This piece closes the underside of a small outdoor spraying vehicle's welded frame and ties its rails together. From its centre, the side rails' inner faces lie at y ±252.1 and the end bands at x ±357.5; in each corner a 40 mm flange of the side rail, bent to an inside radius of 3, fills x 355.6 to 357.5. On top stand two inner rails (y ±131, from x -320 to 320), two cross rails (x ±321) and a 162 x 188 battery tray in the middle, open at its centre. M8 rods at (±295, ±178) each bring down up to 250 N, and M6 rods at (0, ±104) hold 6.6 kg of batteries; doublers on top carry the rods' loads to the rails. Rain that gets in must leave every compartment. Five are needed a year.

The rails give the frame its stiffness, and the doublers take the rod loads across to them, so the floor can be thin: 1.52 mm of S235, which welds and powder-coats well. It already weighs 0.36 m² x 1.52 x 7.85 = 4.3 kg, and doubling the sheet to carry four rods would add as much again.

It is one flat, laser-cut sheet. The main outline, 710.2 x 503.2, drops between the side rails and their end flanges, with 4 mm corners that clear the 3 mm bends. Between the flanges a tongue 427 wide runs on toward the end bands, 714 from end to end and 0.5 mm clear at each side. A folded rail can easily come out 0.5 mm short, and a sheet that filled the whole space, 711.2 x 504.2 and 715 over the tongue, would then not go in. So it has 0.5 mm of play at each end and each long side. The stitch welds bridge the gap to the rails and their flanges; at the end bands, which are bolted on, it stays open and only lets water out.

The rods get 9 and 6.6 mm holes. Thirteen 8 mm drains are spread so that the two end strips, both side bays, the middle and the open battery tray each have at least one. They also let air in.

CAD program (build123d, mm):

```python
"""Floor."""

from build123d import *

CHASSIS_L = 718
CHASSIS_W = 508
RAIL_T = 1.9
RAIL_R = 3
RAIL_LEG = 40
END_T = 1.52
FLOOR_T = 1.52
RAIL_L = CHASSIS_L - 2 * END_T
INSIDE_W = CHASSIS_W - 2 * RAIL_T
PLAY = 0.5  # at each end and long side, for rails that are folded short
POST_X, POST_Y = 295, 178
CLAMP_ROD_Y = 104
HIGH = (Align.CENTER, Align.CENTER, Align.MAX)
CLEAR = {2.5: 2.9, 3: 3.4, 4: 4.5, 5: 5.5, 6: 6.6, 8: 9, 10: 11}  # clearance holes by thread


def corners(x, y):
    return [(a, b) for a in (-x, x) for b in (-y, y)]


def drill(points, d, plane=Plane.XY, depth=None):
    """Holes in the piece being built: through it, or depth deep under the plane."""
    with Locations(*[plane.location * Pos(*p) for p in points]):
        if depth:
            Cylinder(d / 2, depth, align=HIGH, mode=Mode.SUBTRACT)
        else:
            Hole(d / 2)


with BuildPart() as floor:
    with BuildSketch():
        RectangleRounded(RAIL_L - 2 * RAIL_T - 2 * PLAY, INSIDE_W - 2 * PLAY, RAIL_R + 1)
        Rectangle(RAIL_L - 2 * PLAY, CHASSIS_W - 2 * RAIL_LEG - 1)
    extrude(amount=FLOOR_T)
    drill(corners(POST_X, POST_Y), CLEAR[8])
    drill([(0, -CLAMP_ROD_Y), (0, CLAMP_ROD_Y)], CLEAR[6])
    drill([(x, y) for x in (-340, -150, 150, 340) for y in (-190, 0, 190)] + [(0, 0)], 8)  # drains, which also let air in

result = floor.part
```
